This fixed axle carries the idler of a feed belt in a tube feeder, and moves sideways to tension the belt. Measured back from the idler's mid-plane, two 6003 bearings (17 x 35 x 10) lie with their outer faces at 20 mm in front and behind, flush with the idler, and a 20 mm spacer stands between their inner rings; a steel plate stands from 32 to 57 mm, with a level slot 16 mm wide that allows 6 mm of travel each way, and an M8 draw screw comes along the slot's direction at 44.5 mm, while a cap with a central M6 screw must be able to clamp the front bearing's inner ring. The belt pulls along the slot with up to 300 N in each of two runs, 600 N at the mid-plane; the workshop is dry, and 240 are needed a year.

The axle overhangs its plate, so it needs a stiff seat and a firm foot. At the end of the bearing seat the belt bends it with 600 x 20 = 12,000 N mm, or 25 MPa in 17 mm of C45.

A 34 mm collar bears on the plate beside the slot. The draw screw holds the pull at 44.5 mm, so the clamp must hold 600 x 44.5 = 26,700 N mm. Over a lever of 15 mm that takes 1,780 N of clamping, only 26 MPa in the 9.4 mm thread relief. An M12 thread behind takes the nut. The 15.9 mm shank ends 2 mm inside the plate, so the nut's washer presses on the plate.

A cross thread M8 takes the draw screw, which also stops the axle turning. A 22 mm step, 2 mm long, touches only the rear inner ring and keeps the collar off the idler. The seat is a sliding fit, as the rings stand still under a steady pull. It ends 0.5 mm short, so the cap clamps the ring. The axle is turned from both ends.

CAD program (FreeCAD, mm):

```python
"""Idler axle, drawn upright: Z = 0 is the idler's mid-plane, +Z points back, and X runs along the plate's slot."""

import FreeCAD as App
import Part
from FreeCAD import Vector
from math import ceil


def tap_drill(size, pitch):
    return ceil(10 * (size - pitch) - 0.1) / 10


RIGHT = Vector(1, 0, 0)
UP = Vector(0, 0, 1)
PLAY = 0.1  # slides
G6 = -0.01
LEAD_IN = 0.5
PITCH = {3: 0.5, 4: 0.7, 5: 0.8, 6: 1, 8: 1.25, 10: 1.5, 12: 1.75}
BEARINGS = {6001: (12, 28, 8), 6003: (17, 35, 10), 6004: (20, 42, 12), 6005: (25, 47, 12),
            6014: (70, 110, 20), 6201: (12, 32, 10), 6800: (10, 19, 5)}  # ISO 15: bore, outside, width
BACKING_Z = (42, 57)
FEEDER_PLATE_Y = (32, BACKING_Z[1])
PULLEY_W = 40
IDLER_BEARING = 6003
IDLER_SHANK = 16
CAP_THREAD = 14
IDLER_RELIEF = (9.4, (FEEDER_PLATE_Y[1] - 2, FEEDER_PLATE_Y[1] + 2))  # DIN 76


def holes(part, points, way, d, depth):
    """Drilled, reamed or tapped holes; a thread is drawn at its major diameter."""
    for point in points:
        part = part.cut(Part.makeCylinder(d / 2, depth, Vector(*point), way))
    return part


def blind_threads(part, points, way, size, depth):
    """Tapped to a depth; the core is drilled two pitches further."""
    pitch = PITCH[size]
    part = holes(part, points, way, size, depth)
    return holes(part, points, way, tap_drill(size, pitch), depth + 2 * pitch)


def revolved(profile):
    """A closed profile of (radius, z), turned about Z."""
    points = [Vector(r, 0, z) for r, z in profile]
    face = Part.Face(Part.makePolygon(points + points[:1]))
    return face.revolve(Vector(0, 0, 0), UP, 360)


def turned(start, *steps, edge=LEAD_IN):
    """A stepped round along Z from start; each step is (diameter, end). The ends are chamfered."""
    outside, z = [], start
    for d, end in steps:
        outside += [(d / 2, z), (d / 2, end)]
        z = end
    first, last = outside[0][0], outside[-1][0]
    outside = [(first - edge, start), (first, start + edge), *outside[1:-1], (last, z - edge), (last - edge, z)]
    return revolved([(0, start), *outside, (0, z)])


def make_idler_axle():
    (front, back), nose, (neck, relief) = FEEDER_PLATE_Y, LEAD_IN - PULLEY_W / 2, IDLER_RELIEF
    part = turned(nose, (BEARINGS[IDLER_BEARING][0] + G6, PULLEY_W / 2), (22, PULLEY_W / 2 + 2), (34, front),
                  (IDLER_SHANK - PLAY, relief[0]), (neck, relief[1]), (12, back + 19), edge=1)
    part = blind_threads(part, [(0, 0, nose)], UP, 6, CAP_THREAD)
    return holes(part, [(-IDLER_SHANK / 2, 0, PLATE_MIDDLE)], RIGHT, 8, IDLER_SHANK)


PLATE_MIDDLE = sum(FEEDER_PLATE_Y) / 2

result = make_idler_axle()
Part.show(result)
```
